This part carries the free front wheel of a 10 kg robotic mower and lets it swivel. Heights are from the ground, on the swivel axis.

- It turns in a plastic bush between 100 and 130 mm, whose bore opens upward from 8.2 to 8.7 mm.
- Clamped shaft collars, 8 mm long, sit at 92 to 100 mm and 138 to 146 mm. A magnet is glued on the top end, at 146 mm.
- The wheel is 70 mm across and 56 mm wide. Its axle lies 35 mm high and 25 mm behind the swivel axis, with the wheel centred on that axis sideways.
- The wheel's two 608 bearings (8 mm bore) and their shims make a stack 48 mm wide. A third collar closes one side, a washer and M8 lock nut the other, 10.8 mm together.
- Everything must swing within 80 mm of the axis.

Worst load: the whole mower set down on this wheel, 100 N. Wet grass and fertiliser all season. 20,000 a year.

One 8 mm rod can be swivel pin, arm and axle at once, since the bush and the bearings both take 8 mm. It is cold-drawn 304 stainless, bent cold, with an M8 thread 14 mm long at the axle end. There is no weld to rust.

The rod comes down the swivel axis, turns aside at 80 mm height, passes the wheel 44 mm from its middle, and turns back under as the axle. That leaves about 12 mm to the tyre, both over it and beside it.

All three bends are 90° with a 12 mm radius, so one bending tool does them. The radius also ends the first and the last bend just where a collar begins: at 92 mm height, and 32 mm from the wheel's middle.

The upper side bend is worst loaded, about 48 mm from the load. 100 N x 48 mm = 4.8 N·m, which gives about 95 MPa in an 8 mm rod, below the roughly 200 MPa at which even soft 304 yields.

CAD program (build123d, mm):

```python
"""Caster stem."""

from build123d import *

TRAIL = 25
CASTER_R = 35
STEM_D = 8
STEM_BEND_R = 12
STEM_ARM_Z = 80
STEM_SIDE = 44
STEM_TOP = 146
STEM_END = -37

corners = [(0, 0, STEM_TOP), (0, 0, STEM_ARM_Z), (0, STEM_SIDE, STEM_ARM_Z), (-TRAIL, STEM_SIDE, CASTER_R), (-TRAIL, STEM_END, CASTER_R)]
with BuildPart() as stem:
    with BuildLine():
        FilletPolyline(*corners, radius=STEM_BEND_R)
    with BuildSketch(Plane.XY.offset(STEM_TOP)):
        Circle(STEM_D / 2)
    sweep()

result = stem.part
```
